The single rear wheel of a robotic mower is a hub motor that both pushes and steers. It needs a tread that grips wet grass on a 25 degree slope and does not tear the turf when the wheel pivots on the spot.

- The motor's shell is a smooth aluminium cylinder, 106 mm in diameter and 54 mm wide.
- The wheel must roll on a radius of 65 mm, since the axle's height is fixed.
- Measured from the wheel's centre, the fork and the motor's lead leave a radius of 73 mm and a half width of 34 mm.
- The wheel carries 41 N on the level and about 56 N climbing. The motor gives up to 3.5 N m, at 0.45 m/s.

Grass, mud, sun and frost are normal. We need 30,000 a year.

Grip on wet grass comes from blocks that press into the sward, and from a rubber that stays supple in frost. Natural rubber does, pressed in a mould whose four segments draw outward from between the blocks.

The carcass is a band from the 106 mm shell to a radius of 60 mm. Blocks about 5 mm high bring it to 65 mm. The tread is 60 mm wide, which leaves 4 mm a side to the fork's fittings and 8 mm above.

There are 14 blocks across the middle and 14 pairs at the sides, staggered by half a pitch. A new row meets the ground every 14.6 mm, so the wheel does not drop into gaps. At their outer ends the side blocks fall from 64 to 57 mm in radius, so that the pivoting wheel does not dig its edge in.

The tread is glued to the shell. The motor's 3.5 N m make 66 N at the joint, on about 18,000 mm2: under 0.01 MPa.

CAD program (CadQuery, mm):

```python
"""Rear tread."""

import cadquery as cq

SIDES = (1, -1)
REAR_R = 65
REAR_W, REAR_BASE, REAR_LUGS, HUB_MOTOR_R = 60, 60, 14, 53


def turned(profile):
    """A body of revolution from points (radius, height)."""
    return cq.Workplane("XZ").polyline(profile).close().revolve(360, (0, 0, 0), (0, 1, 0))


def lug(sections):
    """A tread block through sections (z, root radius, tip radius, root width, tip width)."""
    wires = [
        cq.Wire.makePolygon(
            [cq.Vector(r0, -w0 / 2, z), cq.Vector(r1, -w1 / 2, z), cq.Vector(r1, w1 / 2, z), cq.Vector(r0, w0 / 2, z)],
            close=True,
        )
        for z, r0, r1, w0, w1 in sections
    ]
    return cq.Solid.makeLoft(wires, True)


def ring(block, start_angle=0):
    """The tread block repeated around the tyre."""
    return cq.Workplane("XY").polarArray(0, start_angle, 360, REAR_LUGS).eachpoint(lambda loc: block.moved(loc))


half, root, tip = REAR_W / 2, HUB_MOTOR_R + 2, REAR_R - 0.1
tyre = turned([(HUB_MOTOR_R, -half + 3), (REAR_BASE - 2, -half + 3), (REAR_BASE - 0.4, -half + 8), (REAR_BASE, 0), (REAR_BASE - 0.4, half - 8), (REAR_BASE - 2, half - 3), (HUB_MOTOR_R, half - 3)])
for side in SIDES:
    tyre = tyre.union(ring(lug([(side * 14, root, tip - 0.3, 20, 8.5), (side * (half - 4), root, tip - 0.8, 19, 8), (side * half, root, REAR_BASE - 3, 16, 14)])))
tyre = tyre.union(
    ring(
        lug([(-13, root, tip - 3, 15, 7), (-10, root, tip - 0.2, 17.6, 6.6), (0, root, tip, 18, 7), (10, root, tip - 0.2, 17.6, 6.6), (13, root, tip - 3, 15, 7)]),
        start_angle=180 / REAR_LUGS,
    )
)

result = tyre
```
